- Centre piece of a water-cooled vessel head: a turning shaft passes up through it, and a hot graphite tube stands on it.
- Datum: the lower face, z = 0, and the shaft's axis.
- Head: two skins with holes of 220. The lower meets the rim at z 16 to 26, the upper at 47 to 67, with water between.
- Below: a bearing housing with a 220 flange, held by six M12 on a circle of 190. Its shaft seal, 120 outside, reaches 5 up into the piece and seals on an O-ring 90 x 4.
- Shaft: 70.
- Above: the tube, 200 outside with a 10 wall, has its foot at z = 75. A 12 mm dowel at radius 92 stops it turning.
- Vacuum and traces of HCl above; rubber seals stay under 100 °C.
- Six a year.

Two things must run true to each other here, the shaft's seal and the graphite tube, and heat from the tube must not reach the rubber. I turn the boss from a disc of 316L to 220 x 83, with 3 to spare on the lower face and a bore of only 66, and weld it into both skins. Only then are the face, the 72 bore and the two recesses cut, true to one another, so welding can't pull them out of line.

A groove 10 wide runs in from the rim to a diameter of 140, at z 36 to 46, between the skins. The head's water fills it, directly under the tube's wall, with 29 mm of steel between.

The blind holes keep clear of that water. The M12 holes are 28 deep and leave 8 mm; the dowel's seat is 15 deep and leaves 14. The lower recess, 120 x 5, centres the seal, and its floor has a 3 mm groove for the O-ring. The upper one is 200.4 wide and 5 deep.

CAD program (build123d, mm):

```python
"""Drive boss. Its two recesses are cut in line after welding: one centres the shaft's seal and bearings, the other the graphite tube, here called the pedestal.

z = 0 on the lower face; BOSS_Z and GALLERY_Z count down from the head's seal face, 350 above it."""

import math
from build123d import *

BOSS_D = 220
BOSS_Z = (270, 350)
BOSS_TAP_DEEP = 28
GALLERY_D, GALLERY_Z = 140, (304, 314)  # the head's water reaches into the drive boss, under the pedestal
PEDESTAL_D = 200
PEDESTAL_SUNK = 5
PEDESTAL_PLAY = 0.4
PEDESTAL_DOWEL_R = 92
POLE_ANGLES = [90 + 72 * k for k in range(5)]
DOWEL_D = 12
DOWEL_SUNK = 15
SEAL_D = 120
SEAL_SUNK = 5
SEAL_LEAD_IN = 1
SEAL_SHAFT_D = 70
SEAL_GROOVE = (90, 100.4, 3)
HOUSING_BOLT_R = 95
PRESS = 0.03  # off the hole that takes a bought pin or bearing
LOW = (Align.CENTER, Align.CENTER, Align.MIN)


def polar(r, angle, v=0):
    """The point r along the ray at that angle, and v to its left."""
    c, s = math.cos(math.radians(angle)), math.sin(math.radians(angle))
    return r * c - v * s, r * s + v * c


def pin(d, at, along, long):
    """A round boss, or the room of a hole."""
    return Solid.make_cylinder(d / 2, long, Plane(at, z_dir=along))


def stepped(*steps, bores=(), chamfers=()):
    """A turned piece: steps and bores are (diameter, from z, to z), chamfers (diameter, z, size)."""
    with BuildPart() as piece:
        for rounds, mode in ((steps, Mode.ADD), (bores, Mode.SUBTRACT)):
            for d, z0, z1 in rounds:
                with Locations((0, 0, z0)):
                    Cylinder(d / 2, z1 - z0, align=LOW, mode=mode)
        for d, z, size in chamfers:
            chamfer(piece.edges().filter_by(GeomType.CIRCLE).sort_by(lambda rim: rim.distance_to((d / 2, 0, z)))[0], size)
    return piece.part


BOSS_T, BOSS_BORE = BOSS_Z[1] - BOSS_Z[0], SEAL_SHAFT_D + 2
GALLERY = [BOSS_Z[1] - z for z in reversed(GALLERY_Z)]


def drive_boss_blank(stock=0):
    with BuildPart() as blank:
        add(stepped((BOSS_D, -stock, BOSS_T), bores=[(BOSS_BORE - 2 * stock, -stock, BOSS_T)]))
        add(stepped((BOSS_D, *GALLERY), bores=[(GALLERY_D, *GALLERY)]), mode=Mode.SUBTRACT)
    return blank.part


floor = BOSS_T - PEDESTAL_SUNK
with BuildPart() as boss:
    add(drive_boss_blank())
    add([stepped((SEAL_D, 0, SEAL_SUNK)), stepped((PEDESTAL_D + PEDESTAL_PLAY, floor, BOSS_T))], mode=Mode.SUBTRACT)
    chamfer(boss.edges().group_by(Axis.Z)[0].sort_by(SortBy.RADIUS)[0], SEAL_LEAD_IN)
    with BuildSketch(Plane.XY.offset(SEAL_SUNK)):
        Circle(SEAL_GROOVE[1] / 2)
        Circle(SEAL_GROOVE[0] / 2, mode=Mode.SUBTRACT)
    extrude(amount=SEAL_GROOVE[2], mode=Mode.SUBTRACT)
    with PolarLocations(HOUSING_BOLT_R, 6):
        Cylinder(6, BOSS_TAP_DEEP, align=LOW, mode=Mode.SUBTRACT)
    add(pin(DOWEL_D - PRESS, (*polar(PEDESTAL_DOWEL_R, POLE_ANGLES[0]), floor), (0, 0, -1), DOWEL_SUNK), mode=Mode.SUBTRACT)

result = boss.part
```
